Beside each conveyor belt, a blade must lift the board's edge and press it up under a fixed lip. Heights are from the guide pins' axis; lengths are along the line from the machine's middle.

- Pins: 5 mm, at -110 and 50, with a head leaving 2 mm for the blade
- Lift table: top at -33 when down, rises 10, reaches from -120 to 120, pushes with up to 95 N per blade
- Belt surface at 26, lip at 30.5; boards are 0.8 to 3.2 mm thick
- Board's leading edge stops at 132
- Stop cylinder in the blade's plane: 124 to 146, up to height 3
- Fixed board sensor, also in this plane: 74.5 to 105.5, heights -14 to 6

The blade falls back by its own weight. The same part should fit both rails. We build 400 a year.

A flat blade of 1.5 mm stainless sheet fits the 2 mm under the pin heads and takes little of the board's edge. It is laser cut, and passivated instead of painted, since its top edge rubs on boards.

Two upright slots, 5.2 x 14.5 mm, run on the pins and set the stroke at 9.5 mm. At rest the blade hangs 0.5 mm above the table, so the pins fix its lower position. At full stroke its top reaches 30, half a millimetre under the lip, and even a 0.8 mm board is clamped.

The foot ends at 120, short of the stop cylinder. Above the cylinder a nose runs on to 140, so the board is supported right up to its leading edge at 132.

A 36 x 32 mm window surrounds the sensor. It is tall enough for the whole stroke, with at least 1 mm left at either end, and 13.5 mm of blade remains above it. Corners are rounded to 2 mm.

The part in FreeCAD (millimetres):

```python
"""Lifter blade."""

import FreeCAD as App
import Part
from FreeCAD import Vector

SKIN = 1.5
DECK_Z = 770
BOARD_Z = 900
UNDER_BOARD = 20  # free for parts on the board's underside, inside its edge strips
TRACK_ZS = (-47, 4.5)
CLAMPED_Z = BOARD_Z + TRACK_ZS[1]  # top of a board under the lips
LIFTER_XS, LIFTER_SLOTS, LIFTER_PIN_Z, LIFT, LIFT_GAP = (-150, 120, 140), (-110, 50), 874, 10, 0.5  # the top of a blade runs on past the stop
BLADE_TOP = CLAMPED_Z - 0.5  # at full stroke: boards from 0.8 to 3.2 thick pass under the lips and are clamped
TABLE = (240, 350, 8)
LIFT_CYLINDER = (83, 36, 53, 10)
TABLE_Z = DECK_Z + LIFT_CYLINDER[2] + LIFT_CYLINDER[3]
EYE_XS, EYE = (-370, 90, 370), (31, 20, 11)


def round_corners(shape, radius):
    return shape.makeFillet(radius, [e for e in shape.Edges if e.BoundBox.ZLength > SKIN / 2])


def slot(x, y, length, width):
    r, h, z = width / 2, (length - width) / 2, -SKIN / 2
    a, b = Vector(x + r, y + h, z), Vector(x - r, y + h, z)
    c, d = Vector(x - r, y - h, z), Vector(x + r, y - h, z)
    wire = Part.Wire([
        Part.Arc(a, Vector(x, y + h + r, z), b).toShape(),
        Part.LineSegment(b, c).toShape(),
        Part.Arc(c, Vector(x, y - h - r, z), d).toShape(),
        Part.LineSegment(d, a).toShape(),
    ])
    return Part.Face(wire).extrude(Vector(0, 0, SKIN))


low, stroke, (left, foot, nose) = TABLE_Z + TABLE[2] + LIFT_GAP - LIFTER_PIN_Z, LIFT - LIFT_GAP, LIFTER_XS
high, neck = BLADE_TOP - stroke - LIFTER_PIN_Z, BOARD_Z - UNDER_BOARD + 1 - LIFTER_PIN_Z
window = (EYE[0] + 5, EYE[1] + stroke + 2.5)  # for the board sensor

points = [(left, low), (foot, low), (foot, neck), (nose, neck), (nose, high), (left, high), (left, low)]
outline = Part.makePolygon([Vector(x, y, -SKIN / 2) for x, y in points])
blade = round_corners(Part.Face(outline).extrude(Vector(0, 0, SKIN)), 2)

opening = Part.makeBox(window[0], window[1], SKIN, Vector(EYE_XS[1] - window[0] / 2, neck - window[1], -SKIN / 2))
blade = blade.cut(round_corners(opening, 2))
for x in LIFTER_SLOTS:
    blade = blade.cut(slot(x, -stroke / 2, stroke + 5, 5.2))

result = blade
Part.show(result)
```
